The slowest intermediate gear of a ride-on car's drive is yours. It turns at up to 590 rpm and carries 3.4 N m when the road wheel spins, 7 N m for 3 s when it jams.

Zero is the lower thrust face, with the upper at 38.4 mm. The fixed steel pin is 8.0 mm at zero and narrows upward by 0.6 degrees a side. Driving it: a PA6 pinion, 11 teeth, module 1.5, shift +0.3, 35.25 mm away, between 20.6 and 38.2 mm. Driven: a PA6 gear, 42 teeth, module 2, shift -0.3, 52 mm away, between 0.3 and 24.3 mm. Both narrow upward by 0.6 degrees. Backlashes are 0.22 and 0.28 mm; ratios 36:11 and 4.2.

Above 24.3 mm, neighbours leave 29 mm of radius. The thrust faces are 11 mm across; round the upper one the roof lies 1.3 mm higher out to a radius of 16.5 mm, and 0.8 mm higher beyond. The room is greased but can get damp. 100,000 a year.

With 36 and 10 teeth given by the ratios, the question is where the wheel goes. Its tip radius is 28 mm, so it can only turn above the driven gear. It is 13 mm wide and starts 0.9 mm over that gear.

I choose acetal: it holds its size in the damp, and it wears well against PA6. The pinion sees the worst load. At 7 N m, with all the force at one tooth's tip, its root reaches about 46 MPa, against a yield of about 65. It is left solid on the pin, with some 4 mm under the roots.

The wheel has a 3.4 mm rim, a 2.4 mm web and six ribs on its outer side, to save plastic and limit sinking. Moulded teeth taper by 0.6 degrees, opposite to their partners. The bore, 38 mm long, tapers with the pin and keeps 0.2 mm of play on diameter, so nearly the whole length bears.

The model, in CadQuery:

```python
"""Gear C, drawn upside down: z = 0 is the wheel's outer face, at 38.2 mm in the brief, and +Z points down to the brief's zero.

The pins' heights count upward from 2.8 mm under the brief's zero.
"""

import math
import cadquery as cq

WALL = 2
DRAFT = 1
FINE_DRAFT = 0.6  # teeth, gear pins and the bores that run on them
MESH_C = dict(module=1.5, pinion=11, wheel=36, shift=0.3, face=13, backlash=0.22)  # gear B to gear C
MESH_OUT = dict(module=2, pinion=10, wheel=42, shift=0.3, face=24, backlash=0.28)  # gear C to the output gear
PRESSURE_ANGLE = 20


def polar(radius, angle):
    return cq.Vector(radius * math.cos(math.radians(angle)), radius * math.sin(math.radians(angle)), 0)


def lean(height, draft=DRAFT):
    return height * math.tan(math.radians(draft))


DECK_Z = 44
THRUST_H = 0.8
THRUST_Z = DECK_Z - WALL - THRUST_H
PIN_C = dict(d=8, step=0.6, seat_z=WALL + THRUST_H, top_z=THRUST_Z)
PIN_RUN = 0.2
END_PLAY = 0.2
ROOT_ROUND = 0.35  # height of a root's rounding, in modules
BORE_CHAMFER = 0.25
POCKET_CORNER_R, POCKET_FLOOR_R = 1, 0.6
GEAR_RIBS, GEAR_RIB = 6, 1.4
GATES, GATE_OFF, GATE_PAD_D = 3, 4, 3  # pads on every other rib, well outside the thrust face, take the gates; the stubs have 1.3 or more of free air
GEAR_C = dict(pin=PIN_C, driven=MESH_C, driving=MESH_OUT, hub=2.2, web=2.4, rim=3.4)


def pin_r(pin, z):
    """A pin's radius at a height in the case."""
    return pin["d"] / 2 - lean(z - pin["seat_z"], FINE_DRAFT) - (pin["step"] if z >= pin["top_z"] else 0)


def pinion_of(mesh):
    return dict(module=mesh["module"], count=mesh["pinion"], shift=mesh["shift"], backlash=mesh["backlash"] / 2)


def wheel_of(mesh):
    return dict(module=mesh["module"], count=mesh["wheel"], shift=-mesh["shift"], backlash=mesh["backlash"] / 2)


def root_r(teeth):
    return teeth["module"] * (teeth["count"] / 2 - 1.25 + teeth["shift"])


def tip_r(teeth):
    return teeth["module"] * (teeth["count"] / 2 + 1 + teeth["shift"])


def tooth_outline(teeth, grow=0):
    """Involute teeth with round roots, the first on +x; grow moves the whole outline outward."""
    module, count = teeth["module"], teeth["count"]
    pressure = math.radians(PRESSURE_ANGLE)
    pitch_r = module * count / 2
    base_r = pitch_r * math.cos(pressure)
    thickness = module * (math.pi / 2 + 2 * teeth["shift"] * math.tan(pressure)) - teeth["backlash"]
    half_at_base = thickness / 2 / pitch_r + math.tan(pressure) - pressure + grow / base_r
    root, top = root_r(teeth) + grow, tip_r(teeth) + grow
    foot = max(base_r, root + ROOT_ROUND * module)
    first, last = (math.sqrt((r / base_r) ** 2 - 1) for r in (foot, top))
    rolls = [math.sqrt(first**2 + (last**2 - first**2) * k / 5) for k in range(6)]
    flank = [(base_r * math.hypot(1, roll), math.degrees(half_at_base - roll + math.atan(roll))) for roll in rolls]
    step = 360 / count
    rise = [polar(r, -angle) for r, angle in flank]
    fall = [polar(r, angle) for r, angle in reversed(flank)]
    tooth = [
        cq.Edge.makeSpline(rise),
        cq.Edge.makeThreePointArc(rise[-1], polar(top, 0), fall[0]),
        cq.Edge.makeSpline(fall),
        cq.Edge.makeThreePointArc(fall[-1], polar(root, step / 2), polar(foot, step - flank[0][1])),
    ]
    edges = [edge.rotate(cq.Vector(0, 0, 0), cq.Vector(0, 0, 1), k * step) for k in range(count) for edge in tooth]
    return cq.Wire.assembleEdges(edges)


def toothed(teeth, low, high, full_at):
    """A moulded ring of teeth that tapers upward, and has its nominal size at the height full_at."""
    outlines = [tooth_outline(teeth, lean(full_at - z, FINE_DRAFT)).translate(cq.Vector(0, 0, z)) for z in (low, high)]
    return cq.Workplane(obj=cq.Solid.makeLoft(outlines, True))


def sectors(inner_r, outer_r, count, web, corner):
    """The pockets between a hub, a rim and their ribs."""
    return (
        cq.Sketch()
        .circle(outer_r)
        .circle(inner_r, mode="s")
        .parray(outer_r, 0, 360, count)
        .rect(2 * outer_r, web, mode="s")
        .reset()
        .vertices()
        .fillet(corner)
        .reset()
    )


def recess(inner_r, outer_r, face_z, floor_z):
    """A ring-shaped hollow in a wheel's side, with its sizes at the face."""
    side = lean(abs(floor_z - face_z))
    return (
        cq.Workplane("XZ")
        .polyline([(inner_r, face_z), (outer_r, face_z), (outer_r - side, floor_z), (inner_r + side, floor_z)])
        .close()
        .revolve(360, (0, 0), (0, 1))
        .faces("<Z")
        .edges(cq.selectors.RadiusNthSelector(-1))
        .fillet(POCKET_FLOOR_R)
    )


def hub_length(gear):
    return gear["pin"]["top_z"] - gear["pin"]["seat_z"] - 2 * END_PLAY


def hub_r(gear):
    return (gear["pin"]["d"] + PIN_RUN) / 2 + gear["hub"]


def gear_gates(gear):
    return [polar(hub_r(gear) + GATE_OFF, k * 360 / GATES) for k in range(GATES)]


def gear_bore(gear):
    """One cone from end to end, which follows the pin with even play."""
    wide_z, narrow_z = hub_length(gear), 0
    wide_r = pin_r(gear["pin"], gear["pin"]["seat_z"] + END_PLAY + BORE_CHAMFER) + PIN_RUN / 2
    narrow_r = wide_r - lean(hub_length(gear) - 2 * BORE_CHAMFER, FINE_DRAFT)
    side = [
        (wide_r + BORE_CHAMFER, wide_z),
        (wide_r, wide_z - BORE_CHAMFER),
        (narrow_r, narrow_z + BORE_CHAMFER),
        (narrow_r + BORE_CHAMFER, narrow_z),
    ]
    return cq.Workplane("XZ").polyline([(0, wide_z), *side, (0, narrow_z)]).close().revolve(360, (0, 0), (0, 1))


gear = GEAR_C

wheel, pinion = wheel_of(gear["driven"]), pinion_of(gear["driving"])
face, end = gear["driven"]["face"], hub_length(gear)
rim_r, web_z = root_r(wheel) - gear["rim"], (face - gear["web"]) / 2
web_top = web_z + gear["web"]

pockets = (
    cq.Workplane("XY")
    .placeSketch(sectors(hub_r(gear), rim_r, GEAR_RIBS, GEAR_RIB, POCKET_CORNER_R))
    .extrude(web_z, taper=DRAFT)
    .faces(">Z")
    .edges()
    .fillet(POCKET_FLOOR_R)
)

part = (
    toothed(wheel, 0, face, face / 2)
    .cut(recess(gear["pin"]["d"] / 2, rim_r, face, web_top))
    .union(toothed(pinion, web_top, end, end - gear["driving"]["face"] / 2))
    .cut(pockets)
)
for at in gear_gates(gear):
    part = part.union(cq.Workplane(obj=cq.Solid.makeCone(GATE_PAD_D / 2 - lean(web_z), GATE_PAD_D / 2, web_z, at)))

result = part.cut(gear_bore(gear))
```
